- Job: hold a hinge arm at its depth setting, as the fixed partner of a screw with a flat spiral rib under it.
- Datum: the screw's axis at neutral, with z from the top of the arm's 1 mm floor.
- Spiral: lead 2.3 mm, rib 0.95 mm wide, reaching down to z -3.15. At neutral it crosses the piece's line at x 2.45. The screw travels 3 mm forward and 2 mm back.
- Screw's disc: 9.6 mm across, underside at z -1.6. The arm tilts 2.5° each way about an axis at x -3.7.
- Carrier: web from z -9.1 to -8.1, with a slot 4.66 x 1.06 mm centred at x 4.8, y 0.37, where the rib crosses square.
- Load: 130 N forward, also on a tilted arm.
- 500,000 a year, greased, indoors.

A flat plate standing upright on the carrier is enough, because the rib crosses it nearly square. It is blanked from 1 mm DC01. Its 4.6 mm tenon fills the carrier's slot for a laser weld from below, and the two are case-hardened and plated together.

Four teeth at 2.3 mm pitch leave three gaps of 1.15 mm, which gives the 0.95 mm rib 0.2 mm of play. The first tooth is 1.0 mm wide, to fit inside the spiral; the others are 1.15 mm.

The tops stand at z -2, 0.4 mm below the disc. Full tilt lowers the disc's front edge by 8.5 x tan 2.5° = 0.37 mm, so higher teeth would touch it. The rib meshes 1.15 mm deep, and about 0.8 mm when the arm tilts up.

In that position 130 N acts 1.1 mm above the root radius: 130 x 1.1 / (1.15² / 6) = 650 MPa. At the rearmost setting the narrower first tooth takes the pull, at about 820 MPa. Soft DC01 would not hold that, so the teeth rely on their hardening.

CAD program (OpenSCAD, mm):

```openscad
/* Rack. The screw's axis at neutral lies at x 19.7, y -0.37; z is from the top of the arm's floor. */

$fn = 96;

SHEET = 1.0;
DEPTH_X = 19.7;
LEAD = 2.3;
RIB_R = 2.45;
CARRIER_BOTTOM = -9.1;
CARRIER_FLOOR = CARRIER_BOTTOM + SHEET;
TEETH = 4;
TOOTH_W = 1.15;
TOOTH_TOP = -2;
TOOTH_ROOT = -3.75;
TOOTH_ENDS = [for (k = [0 : TEETH - 1]) DEPTH_X + RIB_R + (k - 0.5) * LEAD + TOOTH_W / 2];
RACK_FROM = TOOTH_ENDS[0] - SHEET;  // the first tooth is narrower, to fit inside the spiral
RACK_TO = TOOTH_ENDS[TEETH - 1];
TENON_X = (RACK_FROM + RACK_TO) / 2;
TENON_L = 4.6;
eps = 0.01;

// rectangle from the origin, with its two lower corners rounded
module round_bottom(width, height, r) {
    hull() {
        for (x = [r, width - r])
            translate([x, r]) circle(r);
        translate([0, r]) square([width, height - r]);
    }
}

// gaps between the teeth, rounded at the root
module gaps() {
    for (k = [0 : TEETH - 2])
        translate([TOOTH_ENDS[k], TOOTH_ROOT])
            round_bottom(LEAD - TOOTH_W, TOOTH_TOP - TOOTH_ROOT + eps, 0.25);
}

module tenon() {
    translate([TENON_X - TENON_L / 2, CARRIER_BOTTOM])
        round_bottom(TENON_L, CARRIER_FLOOR - CARRIER_BOTTOM + eps, 0.2);
}

// profiles are drawn in x and z
rotate([90, 0, 0])
    linear_extrude(height = SHEET, center = true) {
        // round the tips of the teeth
        offset(r = 0.15) offset(delta = -0.15)
            difference() {
                translate([RACK_FROM, CARRIER_FLOOR])
                    round_bottom(RACK_TO - RACK_FROM, TOOTH_TOP - CARRIER_FLOOR, 0.3);
                gaps();
            }
        tenon();
    }
```
